Freeze-dried doses in a 96-well polypropylene plate need a closure that shuts every well separately at -20 °C, puts nothing tacky over a dose and comes off by hand with no more than 20 N. It closes on a flat grid of rims, 108.8 x 72.8 mm overall and centred on the datum, around 8.5 mm square mouths at 9 mm pitch.

When plates are stacked, the skirt of the upper one surrounds the closure with an opening of 121 x 78.8 mm, cut by 4.1 mm at the back left corner, and its well tips hang 0.3 mm above the rims. The plant needs 20,000 a year.

Only a thin sheet fits under the 0.3 mm gap, and a heat seal avoids adhesive. The sheet is a 0.1 mm laminate: 0.05 mm of peelable polypropylene, which welds to the rims, on 0.05 mm of polyester, which stays solid under the hot platen.

At a seal strength of 0.2 N/mm, a pull from one end parts 72.8 mm of rim at a time, or 14.6 N. From a long side it would be 21.8 N, over the limit, so the grip belongs at the ends. A length of 120 mm leaves 5.6 mm free there; a width of 78 mm leaves 2.6 mm along the sides.

Both sizes end inside the upper skirt, by about 0.4 mm or more when centred. The back left corner is cut by 4 mm to follow the opening. The outline is die-cut from roll, with its corners rounded to 0.5 mm for the steel rule.

The model, in CadQuery:

```python
"""Seal film."""

import cadquery as cq

FILM_PLIES = [["peelable PP sealing layer", 0.05], ["PET backing", 0.05]]  # from the rims upward
FILM_L, FILM_W, FILM_R = 120, 78, 0.5
FILM_T = sum(thickness for _, thickness in FILM_PLIES)
FILM_KEY = 4  # follows the cut corner at A1

film = (
    cq.Workplane("XY")
    .rect(FILM_L, FILM_W)
    .extrude(FILM_T)
    .edges("|Z and <X and >Y")
    .chamfer(FILM_KEY)
    .edges("|Z")
    .fillet(FILM_R)
)

result = film
```
